First gear on a small brushed motor that drives a toy-sized track. Distances run from the motor's front face.

- Shaft: 2 mm, finely knurled, ending at 10 mm. The gear must seat at a repeatable depth by pressing alone.
- Mate: a 30-tooth acetal crown gear at right angles, cut for a 10-tooth pinion of module 0.5, 20° pressure angle and +0.25 profile shift. Its teeth lie between 7.9 and 9.1 mm.
- Room: from 2 mm, where the motor's seat ends, to 12.7 mm, where the crown gear's hub begins.
- Torque: 2.6 N mm stalled on the highest supply. Speed: up to 12,000 rpm, both ways, greased.
- A split gear means a returned product.
- Quantity: 100,000 a year.

The load is light: 2.6 N mm at a 2.5 mm pitch radius is 1 N on a tooth. The danger is the press fit, since only 0.9 mm of wall lies between the bore and the tooth roots. PA6 yields to the knurl where a stiffer plastic could split, so the pinion is injection moulded in nylon with a 1.96 mm bore.

The bore is blind and 5 mm deep. Pressed until the shaft's end meets its floor, the pinion spans 5 to 11 mm from the motor, which covers the crown teeth with at least 1.9 mm to spare at each end. No gauge is needed.

The closed end also gives the mould a place to feed from its centre. Plastic then flows evenly down round the bore's pin and leaves no weld line to crack. The gate's stub lies in a 0.3 mm dimple.

CAD program (CadQuery, mm):

```python
"""Motor pinion. Nylon, which yields to the shaft's knurl without splitting. The shaft's end stops on its closed end, whose gate in the middle leaves no weld line.
Its open end lies on z = 0, 5 mm from the motor's front face, and Z points away from the motor."""

import math
import cadquery as cq

LEAD_IN = 0.3
DIMPLE_D = 2
DIMPLE_DEPTH = 0.3
SHAFT_D = 2
SHAFT_OUT = 10
MODULE, PRESSURE, SHIFT, BACKLASH = 0.5, 20, 0.25, 0.05
DEEPER = 0.1  # on the wheels' tips and the pinions' roots, so that a pair stays in contact across its bores' play
PRESS = 0.04  # the bore is so much smaller than the shaft, whose end has a fine straight knurl and stops on the bore's floor


def polar(r, angle):
    return r * math.cos(math.radians(angle)), r * math.sin(math.radians(angle))


MOTOR_TEETH = 10
DRIVE_MOTOR_X = 47.5
MOTOR_PINION_X = 52.5
MOTOR_PINION_L = 6


def turned(*profile):
    """A profile of (radius, z) revolved about Z."""
    return cq.Workplane("XZ").polyline(profile).close().revolve(360, (0, 0, 0), (0, 1, 0))


def bore(d, mouth, end, lead=LEAD_IN):
    """A gear's bore, without draft."""
    r = d / 2
    return turned((0, mouth), (r + lead, mouth), (r, mouth + lead), (r, end), (0, end))


def dimple(face, way):
    """The hollow for a gate's stub; way is 1 if it goes up from the face."""
    floor = face + way * DIMPLE_DEPTH
    return turned((0, face), (DIMPLE_D / 2, face), (DIMPLE_D / 2 - DIMPLE_DEPTH, floor), (0, floor))


def tooth_angle(r, teeth, shift):
    """Half the angle that an involute tooth takes at radius r, in radians."""
    pressure = math.radians(PRESSURE)
    there = math.acos(min(MODULE * teeth / 2 * math.cos(pressure) / r, 1))
    return (math.pi / 2 + 2 * shift * math.tan(pressure) - BACKLASH / MODULE) / teeth + math.tan(pressure) - pressure - math.tan(there) + there


def gear(teeth, shift):
    """An involute gear's outline, with a tooth on +X."""
    pitch = MODULE * teeth / 2
    root, tip = pitch + MODULE * (shift - 1.2) - DEEPER * (shift > 0), pitch + MODULE * (shift + 0.9) + DEEPER * (shift < 0)
    base = pitch * math.cos(math.radians(PRESSURE))
    start = base if base > root + 0.2 * MODULE else root
    middle = 0.6 * start + 0.4 * tip

    def point(r, side, tooth):
        return polar(r, 360 * tooth / teeth + side * math.degrees(tooth_angle(r, teeth, shift)))

    outline = cq.Workplane("XY").moveTo(*point(start, -1, 0))
    for k in range(teeth):
        outline = (
            outline.threePointArc(point(middle, -1, k), point(tip, -1, k))
            .lineTo(*point(tip, 1, k))
            .threePointArc(point(middle, 1, k), point(start, 1, k))
        )
        if start > root:
            outline = outline.lineTo(*point(root, 1, k)).lineTo(*point(root, -1, k + 1))
        if k < teeth - 1:
            outline = outline.lineTo(*point(start, -1, k + 1))
    return outline.close()


pinion = (
    gear(MOTOR_TEETH, SHIFT)
    .extrude(MOTOR_PINION_L)
    .cut(bore(SHAFT_D - PRESS, 0, DRIVE_MOTOR_X + SHAFT_OUT - MOTOR_PINION_X))
    .cut(dimple(MOTOR_PINION_L, -1))
)

result = pinion
```
